- Closes the middle body of a rover that may land upside down from 1.5 m. Datum: axle centre; x left, y rear, z up.
- Housing below: 390 x 210 with 52.5 corners. Its seam is flat at z = 16.5 and holds a 1.5 cord in a 1.15 deep groove. At x = ±181 to ±195 it rises on 30 degree ramps to an arc of radius 26 about the axle.
- M4 threads in the housing at x = ±46 and ±133, y = ±94, and at (±186.5, ±38). The twelve cap screws are self-sealing under the head, as their holes lie inside the ring of cord.
- Under it: two drives, 64 across, on the axle from |x| = 181 inward; wiring up to z = 30.1 ahead of the middle.
- An SMA antenna socket (1/4-36 thread) stands at (-146, 62).
- Grit and rain outside.
- Yearly need: three.

The drives reach z = 32, so I put the ceiling at 34.4 and the top at 36. That leaves a skin of 1.6 mm, too limp alone for a landing on the roof. Two ribs at x = ±86 and one across at y = 4, each 3 wide and 6.9 deep, stiffen it. All of it is milled from 6061 plate.

The four rounded corners of the deepest pocket have a radius of 36, which leaves 1.5 mm of skin under the bevel. With 33 the bevel would thin it to 0.8 mm there, half of the roof's skin and too weak for a landing on the roof.

The upper edge has a 13 mm bevel, so the rover slides off rocks. The screw heads sit in 8 mm counterbores in that bevel, below the flat roof, though their outer edges stand proud of the slope. At each drive the bevel gives way to a pad.

The underside follows the housing's humps with 0.1 mm of play, so the flat seam seats first. The cord is still squeezed there, from 1.5 to 1.25. The inside also stays 0.5 mm clear of each drive's flange. The antenna needs only a 6.5 mm hole in the thin skin.

The part in build123d (millimetres):

```python
"""Middle lid."""

import math
from functools import cache
from build123d import *

HALF_WIDTH, HALF_HEIGHT, CORNER = 195, 36, 52.5
MIDDLE_END, INNER_END, OUTER_END = 105, 124, 86
ENDS = {"front": (-OUTER_END, INNER_END), "middle": (-MIDDLE_END, MIDDLE_END), "rear": (-OUTER_END, INNER_END)}
SEAM = 16.5
TOP_BEVEL = 13
PAD_HALF = 32
TOP_PAD = 34.5
WALL, THICK_WALL, SKIN = 3.6, 5.5, 1.6
PILLOW, PILLOW_HALF = 14, 43  # the thick wall that carries a drive
BOSSES, BOSS_DEPTH = ((40, 52), (129, HALF_WIDTH - CORNER)), 16  # round the lid screws
STEPS = ((WALL, WALL, CORNER - WALL), (PILLOW, 7, 42), (PILLOW, BOSS_DEPTH, 36))  # the last radius keeps 1.5 of skin under the bevel
CEILINGS = (22.5, 27.5, HALF_HEIGHT - SKIN)
POCKET_R, RIB, ISLAND_D = 6.8, 3, 8
DRIVE_X = HALF_WIDTH - PILLOW
LID_SCREW_X, LID_SCREW_INSET, LID_SCREW_SEAT = (-133, -46, 46, 133), 11, 30
SIDE_SCREW, SIDE_SCREW_SEAT, LID_CBORE = (186.5, 38), 28, 8
GROOVE_DEPTH = 1.15
HUMP_R, HUMP_RAMP, HUMP_FOOT, HUMP_PLAY = 26, 30, 8, 0.1  # at each drive the seam and its seal rise over the drive's bore
LID_PLAY = 0.5  # between the lid and each drive's flange
SHELF_Y = 56
SHELF_W = 8
END_RIB_X, END_RIB_Y, LID_RIB_X, LID_RIB_Y = 46, -38, 86, 4
ANTENNA_AT = (-146, 62)
SMA_HOLE = 6.5
CLEAR = {2: 2.4, 2.5: 2.9, 3: 3.4, 4: 4.5, 5: 5.5, 6: 6.6, 8: 9}
BRACKET_SCREW_X = 110
GUARD_Y = -40
GUARD_SCREWS = ((-41, GUARD_Y), (41, GUARD_Y), (0, 0))
SWITCH_HOLE = 16.5
CLEAT_AT = (30, 12)
CLEAT_SCREW = 4
PAYLOAD_SCREW_X = 70
SIDE_RUN = -86
SERVO_X = 128
SERVO_EARS = 60
COMPUTER_EARS = 66
STRIP_EARS = 72
STRIP_Y = 83.5
RESISTOR_BASE = (38, 25.4, 2)
RESISTOR_X = -158
BATTERY = (152, 130, 43)
BAY_PLAY = 1
DECK_POST = (86, SHELF_Y)
TOP = (Align.CENTER, Align.CENTER, Align.MAX)
SIDES = (1, -1)


def ears(span, x=0, y=0):
    return [(x + s * span / 2, y) for s in SIDES]


SIDE_SCREWS = [(s * SIDE_SCREW[0], t * SIDE_SCREW[1]) for s in SIDES for t in SIDES]
CLEAT_SCREWS = [(CLEAT_AT[0], CLEAT_AT[1] + s * CLEAT_SCREW) for s in SIDES]
PAYLOAD_SCREWS = [(s * PAYLOAD_SCREW_X, y) for s in (1, 0, -1) for y in (END_RIB_Y, SHELF_Y)]
SIDE_CLIPS = [(SIDE_RUN, y) for y in (END_RIB_Y, SHELF_Y)]
BRACKET_SCREWS = [(s * BRACKET_SCREW_X, END_RIB_Y) for s in SIDES]
DECK_POSTS = [(s * DECK_POST[0], t * DECK_POST[1]) for s in SIDES for t in SIDES]
BAY = tuple(size + 2 * BAY_PLAY for size in BATTERY[:2])


def drill(plane, points, d, depth):
    """Holes into a plane, as a solid to subtract."""
    with BuildPart() as holes:
        with Locations(plane), Locations(*points):
            Cylinder(d / 2, depth, align=TOP)
    return holes.part


def plan(module, inset=0):
    y0, y1 = ENDS[module]
    with BuildSketch() as outline:
        with Locations((0, (y0 + y1) / 2)):
            RectangleRounded(2 * (HALF_WIDTH - inset), y1 - y0 - 2 * inset, CORNER - inset)
    return outline.sketch


def lid_screws(module):
    y0, y1 = ENDS[module]
    return [(x, y) for y in (y0 + LID_SCREW_INSET, y1 - LID_SCREW_INSET) for x in LID_SCREW_X]


def side_wall(side, x=HALF_WIDTH):
    return Plane((side * x, 0, 0), x_dir=(0, side, 0), z_dir=(side, 0, 0))


def floor_screws(module):
    servos = [p for s in SIDES for p in ears(SERVO_EARS, s * SERVO_X, -SHELF_Y if module == "middle" else SHELF_Y)]
    if module == "middle":
        return servos + ears(COMPUTER_EARS, SERVO_X, SHELF_Y) + ears(STRIP_EARS, 0, STRIP_Y) + ears(STRIP_EARS, 0, -STRIP_Y) + DECK_POSTS
    return servos + PAYLOAD_SCREWS + SIDE_CLIPS + BRACKET_SCREWS * (module == "rear")


def floor_bars(module, level):
    """Shelves, and at the deepest level ribs too: middle x, middle y, length in x, length in y."""
    across, along = 2 * HALF_WIDTH, 4 * MIDDLE_END
    if module == "middle":
        pad_end = RESISTOR_X + RESISTOR_BASE[0] / 2 + RIB
        shelves = [(0, 0, BAY[0] + 2 * RIB, BAY[1] + 2 * RIB), *[(0, t * SHELF_Y, across, SHELF_W) for t in SIDES],
                   *[(x, 0, ISLAND_D, along) for x, _ in ears(STRIP_EARS)], ((pad_end - HALF_WIDTH) / 2, SHELF_Y, pad_end + HALF_WIDTH, RESISTOR_BASE[1] + 1)]
        ribs = [(x, 0, RIB, along) for x, _ in ears(BAY[0] + RIB)]
    else:
        shelves = [(0, SHELF_Y, across, SHELF_W), (0, END_RIB_Y, across, RIB)]
        ribs = [(s * END_RIB_X, 0, RIB, along) for s in SIDES]
    return ([], shelves, shelves + ribs)[level]


def lid_bars(module, level):
    ribs = [*[(s * LID_RIB_X, 0, RIB, 4 * MIDDLE_END) for s in SIDES], (0, LID_RIB_Y, 2 * LID_RIB_X, RIB)]
    if module == "rear":
        ribs.append((*CLEAT_AT, ISLAND_D, 2 * CLEAT_SCREW + ISLAND_D))
    return ribs if level == 2 else []


def rib_islands(module):
    """The screws on an end module's outer rib share three islands: middle x and length."""
    xs = [x for x, y in floor_screws(module) if y == END_RIB_Y]
    groups = [[x for x in xs if x < 0], [0], [x for x in xs if x > 0]] if xs else []
    return [((min(group) + max(group)) / 2, max(group) - min(group) + ISLAND_D) for group in groups]


@cache
def room(module, level, lid=False):
    """One step of the pocket in a housing or lid, with a radius for the cutter in every corner."""
    y0, y1 = ENDS[module]
    side, end, corner = STEPS[level]
    pillow = PILLOW - LID_PLAY * lid
    bars = list((lid_bars if lid else floor_bars)(module, level))
    bars += [(s * HALF_WIDTH, 0, 2 * pillow, 2 * (PILLOW_HALF - 2 * LID_PLAY * lid)) for s in SIDES]
    bars += [(s * (x0 + x1) / 2, y, x1 - x0, 2 * BOSS_DEPTH) for x0, x1 in BOSSES for s in SIDES for y in (y0, y1)]
    if lid:
        islands = [(x, y, ISLAND_D) for x, y in GUARD_SCREWS if module == "rear" and level == 2]
    else:
        bars += [(0, y, 2 * LID_SCREW_X[-1], 2 * THICK_WALL) for y in ((y1,) if module == "rear" else (y0, y1))]
        islands = [(x, END_RIB_Y, length) for x, length in rib_islands(module) if level]
    with BuildSketch() as free:
        with Locations((0, (y0 + y1) / 2)):
            RectangleRounded(2 * (HALF_WIDTH - min(side, pillow)), y1 - y0 - 2 * end, corner)
        for x, y, length, width in bars:
            with Locations((x, y)):
                Rectangle(length, width, mode=Mode.SUBTRACT)
        for x, y, length in islands:
            with Locations((x, y)):
                SlotOverall(length, ISLAND_D, mode=Mode.SUBTRACT)
    return Sketch([bay.fillet_2d(POCKET_R, [v for v in bay.vertices() if is_corner(bay, v)]) for bay in free.faces()])


def is_corner(bay, vertex):
    """True where a bay's rim has a corner that a round cutter can't reach."""
    at = Vector(vertex)
    ways = [e % 0 if (e @ 0 - at).length < 1e-5 else -(e % 1) for e in bay.edges() if min((e @ 0 - at).length, (e @ 1 - at).length) < 1e-5]
    return len(ways) == 2 and (ways[0] + ways[1]).length > 0.05 and bay.is_inside(at + (ways[0] + ways[1]) * 0.2)


def hump(rise=0, play=0):
    """What lies under the seam at a drive, seen along the axle. rise lifts its whole top, and play only the arc and ramps."""
    ramp, base, seam, radius = math.radians(HUMP_RAMP), SEAM - 2 * GROOVE_DEPTH, SEAM + rise, HUMP_R + rise + play
    apex = radius / math.cos(ramp)
    foot = (apex - seam) / math.tan(ramp)
    with BuildSketch() as outline:
        Polygon((-PAD_HALF, base), (PAD_HALF, base), (PAD_HALF, seam), (foot, seam), (0, apex), (-foot, seam), (-PAD_HALF, seam), align=None)
        fillet(outline.vertices().filter_by(lambda v: abs(abs(v.X) - foot) < 0.01), HUMP_FOOT - rise)
        fillet(outline.vertices().sort_by(Axis.Y)[-1], radius)
    return outline.sketch


def drive_pad(foot, top):
    """The section of the pad that interrupts a bevel, in y and z."""
    narrow = PAD_HALF - abs(top - foot)
    with BuildSketch(Plane.YZ) as pad:
        Polygon((-PAD_HALF, foot), (PAD_HALF, foot), (narrow, top), (-narrow, top), align=None)
    return pad.sketch


module = "middle"

top = Plane.XY.offset(HALF_HEIGHT)
with BuildPart() as lid:
    extrude(Pos(Z=SEAM) * plan(module), HALF_HEIGHT - SEAM)
    chamfer(lid.edges().group_by(Axis.Z)[-1], TOP_BEVEL)
    for s in SIDES:
        extrude(Pos(X=s * DRIVE_X) * drive_pad(HALF_HEIGHT - TOP_BEVEL, TOP_PAD), PILLOW, dir=(s, 0, 0))
    for level, z in enumerate(CEILINGS):
        extrude(Pos(Z=SEAM) * room(module, level, True), z - SEAM, dir=(0, 0, 1), mode=Mode.SUBTRACT)
    for s in SIDES:
        extrude(side_wall(s) * hump(play=HUMP_PLAY), PILLOW, dir=(-s, 0, 0), mode=Mode.SUBTRACT)
    holes = []
    for screws, seat in ((lid_screws(module), LID_SCREW_SEAT), (SIDE_SCREWS, SIDE_SCREW_SEAT)):
        holes += [drill(top, screws, CLEAR[4], HALF_HEIGHT), drill(top, screws, LID_CBORE, HALF_HEIGHT - seat)]
    if module == "middle":
        holes += [drill(top, [ANTENNA_AT], SMA_HOLE, TOP_BEVEL)]
    if module == "rear":
        holes += [drill(top, [*GUARD_SCREWS, *CLEAT_SCREWS], 3, TOP_BEVEL), drill(top, [(0, GUARD_Y)], SWITCH_HOLE, TOP_BEVEL)]
    add(holes, mode=Mode.SUBTRACT)

result = lid.part
```
